A busbar tee has a tall box over its crossing, and this wall closes the rear of its left half, from a corner with the branch's wall to the seam with the left leg's wall. From the crossing and the base's top face, its inner face is 12 mm back; the branch's wall, of equal section, leaves at 90° from 12 mm left, inside a bend of the bars of 7 mm radius, and the leg's web begins 132.5 left, behind a bracket with a leg from 135.5. Ties of M6 cross at 33 left (80 and 100 up) and 118 left (75, 127 and 167 up); base and lid, 190 mm apart, have tongues 2.5 mm square 17 back and 5 mm holes 30 back at 120 left, and the base a 6.6 mm hole at 90 left. Bars push on it with up to 1.6 MPa in a short circuit, and 400 are made a year.

Two things weaken this wall: its height and the weld in its corner. Untied, an 8 mm web 190 mm high would see 254 MPa from a push of only 0.6 MPa (0.6 × 190²/8 ÷ (8²/6)). Five 6.6 mm holes let the ties hold it, and the tallest free strip, 90 mm, then sees 152 MPa at 1.6 MPa.

The ties at 33 mm stand only 13 mm from the outside of the corner, where welding softens the metal. That is why it is 6061-T6, which bears 240 MPa and stays stronger than 6063 beside a weld, though it bears only about 115 MPa there. The 90 mm strip above these ties can thus yield at its faces and keep a slight bow, but it doesn't give way: yielding through its whole thickness, it needs only 101 MPa (152 ÷ 1.5). The edges of those holes may still yield locally.

It is an extruded channel with 4 mm flanges outward and grooves 4 mm wide and 3 deep for the tongues. The web is 119 mm long at the bars. Its 45° mitre is rounded to 8 mm on the inside, so that no edge runs into the innermost bar at the bend. One rivet hole in each flange and a bolt hole in the lower one fix it to lid and base.

CAD program (CadQuery, mm):

```python
"""Box left wall. x runs from the seam with the leg's wall toward the crossing, which lies at x = 131, y = -12;
y runs back from the face at the bars, and z = 0 is at half height, 95 above the base's top face."""

import math
import cadquery as cq

BOX = 140  # crossing to the inside of each riser
POLES = ("PE", "L1", "L2", "L3", "N")
LIVE = POLES[1:]
BAR_T, PE_T = 4, 2
MAIN_BAR_H, TAP_BAR_H = 100, 60
EPOXY, TAPE_T, TAPE_LAYERS = 0.25, 0.125, 2  # a seamless coat on each welded conductor, and layers of half-lapped tape over it
FILM = EPOXY + TAPE_LAYERS * 2 * TAPE_T
STACK_PITCH = BAR_T + 2 * FILM
STACK = PE_T + len(LIVE) * STACK_PITCH
BAR_R = 7  # inside of the stack at a corner
EDGE = 5  # from the live copper to the covers
LINK_GAP = 20  # links above the main bars
INNER_TIE, OUTER_TIE, TOP_TIE = 33, 118, 52
TAP_INNER_TIES = [(INNER_TIE, z) for z in (-35, -15)]
TAP_OUTER_TIES = [(OUTER_TIE, z) for z in (-40, 12, TOP_TIE)]
WALL = 3
LIP_OUT = 22
COVER_H = WALL + LIP_OUT
TONGUE_W, TONGUE_H, TONGUE_R = 2.5, 2.5, 0.5  # two tongues lock into the side walls, and take their thrust in a short circuit
TONGUE_OUT = 5  # from the stack
BAR_Z = COVER_H + EDGE
LINK_Z = BAR_Z + MAIN_BAR_H + LINK_GAP
TIE_Z = LINK_Z - LINK_GAP / 2
MAIN_SIDE_H = MAIN_BAR_H + 2 * EDGE
BOX_SIDE_H = MAIN_SIDE_H + LINK_GAP + TAP_BAR_H
BOX_MID = COVER_H + BOX_SIDE_H / 2
FLANGE, FLANGE_T = 30, 4
WEB_T, WEB_R = 8, 3  # the webs hold the stack together in a short circuit, and bow too little to pry at flanges and rivets
BEDDING_T = 0.75  # beside each tongue, for the scatter of the stack and the welded covers; epoxy paste fills it
GROOVE_W, GROOVE_DEPTH = TONGUE_W + 2 * BEDDING_T, TONGUE_H + TONGUE_R
MITRE_R = BAR_R + 1  # the corner of two inner walls is rounded, to lie inside the bend of the stack
RISER_GAP = 1.5  # the top cover drops over the cleats with this much room at each riser, and is then shimmed
BOX_END = BOX - RISER_GAP
CLEAT_T = 3
END_SLOT = 4.5  # between a box wall's flange and the cleat
BOX_WEB = BOX_END - CLEAT_T - END_SLOT  # where the box walls end
LEFT_TIES = [(-x, TIE_Z + z) for x, z in TAP_INNER_TIES + TAP_OUTER_TIES]
RIVET_HOLE = 5
RIVET_LINE = 30
BOX_BACK_RIVETS = [(x, RIVET_LINE) for x in (-120, 95)]  # on the line of the others, clear of the web
BOX_BACK_BOLTS = [(x, RIVET_LINE) for x in (-90, 60)]
M6_CLEAR = 6.6

length = BOX_WEB - STACK / 2
bend_x = length - MITRE_R

# the plan, with its mitred end and rounded corner
wall = (
    cq.Workplane("XY")
    .moveTo(0, 0)
    .lineTo(bend_x, 0)
    .threePointArc(
        (bend_x + MITRE_R * math.sin(math.radians(22.5)), MITRE_R * (1 - math.cos(math.radians(22.5)))),
        (bend_x + MITRE_R * math.sin(math.radians(45)), MITRE_R * (1 - math.cos(math.radians(45)))),
    )
    .lineTo(length - FLANGE, FLANGE)
    .lineTo(0, FLANGE)
    .close()
    .extrude(BOX_SIDE_H / 2, both=True)
)

# the room between the flanges
room = (
    cq.Workplane("XY")
    .box(length, FLANGE, BOX_SIDE_H - 2 * FLANGE_T, centered=(False, False, True))
    .edges("|X")
    .fillet(WEB_R)
    .translate((0, WEB_T, 0))
)
wall = wall.cut(room)

# the grooves for the tongues
groove = (
    cq.Workplane("XY")
    .box(length, GROOVE_W, 2 * GROOVE_DEPTH, centered=(False, True, True))
    .edges("|X")
    .fillet(TONGUE_R)
)
for z in (-BOX_SIDE_H / 2, BOX_SIDE_H / 2):
    wall = wall.cut(groove.translate((0, TONGUE_OUT, z)))

# holes, placed by the plan of the box: rivets in both flanges, bolts in the lower one, ties in the web
foot = cq.Workplane("XY", origin=(BOX_WEB, -STACK / 2, -BOX_SIDE_H / 2))
rivets = foot.pushPoints(BOX_BACK_RIVETS).circle(RIVET_HOLE / 2).extrude(BOX_SIDE_H)
bolts = foot.pushPoints(BOX_BACK_BOLTS).circle(M6_CLEAR / 2).extrude(FLANGE_T)
ties = (
    cq.Workplane("XZ", origin=(BOX_WEB, 0, -BOX_MID))
    .pushPoints(LEFT_TIES)
    .circle(M6_CLEAR / 2)
    .extrude(-WEB_T)
)

result = wall.cut(rivets).cut(bolts).cut(ties)
```
